- Slides inside a telescopic boom, one on each face of the inner tube's rear end.
- Inner tube: 90 x 130 mm with 12 mm corner radii, so its narrow faces are flat over 66 mm.
- The outer tube's wall is 7 mm away.
- Shims of 1 mm nominal lie underneath; 0.2 mm of play should remain.
- Two M6 threads in the tube, 36 mm apart along it.
- End stops 5 mm high and 64 mm wide stand on the tube. Their distance can be set to suit.
- Load: 27 kN square to the face, and up to 8.5 kN along the boom.
- Stroke 750 mm, about 29 mm/s, little grease, some dust.
- 600 a year. The same part should fit all four faces.

A slow, heavily loaded slide with little grease suits acetal, which runs on painted or bare steel without scoring it. The pad is milled from sheet; at this size and number a mould would not pay.

Thickness is 7 - 1 - 0.2 = 5.8 mm. A width of 64 mm fits the narrow faces, so one pad serves everywhere. At 80 mm long, the sliding face is about 4,400 mm² after edges and screw holes, and 27 kN presses on it with 6 MPa.

The end stops take the drag. Above the shim they meet 4 mm of the pad's end, over 54 mm between its rounded corners: 8,500/216 = 39 MPa, below acetal's yield of about 65. The two screws only keep pad and shim in place.

Their countersinks set the heads 1.5 mm below the face, as an allowance for wear. A 1 mm chamfer round the face helps it ride over dirt.

CAD program (CadQuery, mm):

```python
"""Rear pad."""

import cadquery as cq

CLEAR = {4: 4.5, 5: 5.5, 6: 6.6, 8: 9, 10: 11, 12: 13.5, 16: 17.5}  # clearance holes
PAD = (80, 64, 5.8)
PAD_SCREWS = (-18, 18)
PAD_SINK = 1.5
PAD_EDGE = 1

result = (
    cq.Workplane("XY")
    .box(*PAD, centered=(True, True, False))
    .edges("|Z")
    .fillet(5)
    .faces(">Z")
    .chamfer(PAD_EDGE)
    .faces(">Z")
    .workplane(origin=(0, 0, PAD[2]))
    .pushPoints([(u, 0) for u in PAD_SCREWS])
    .cskHole(CLEAR[6], 13.44 + 2 * PAD_SINK, 90)
)
```
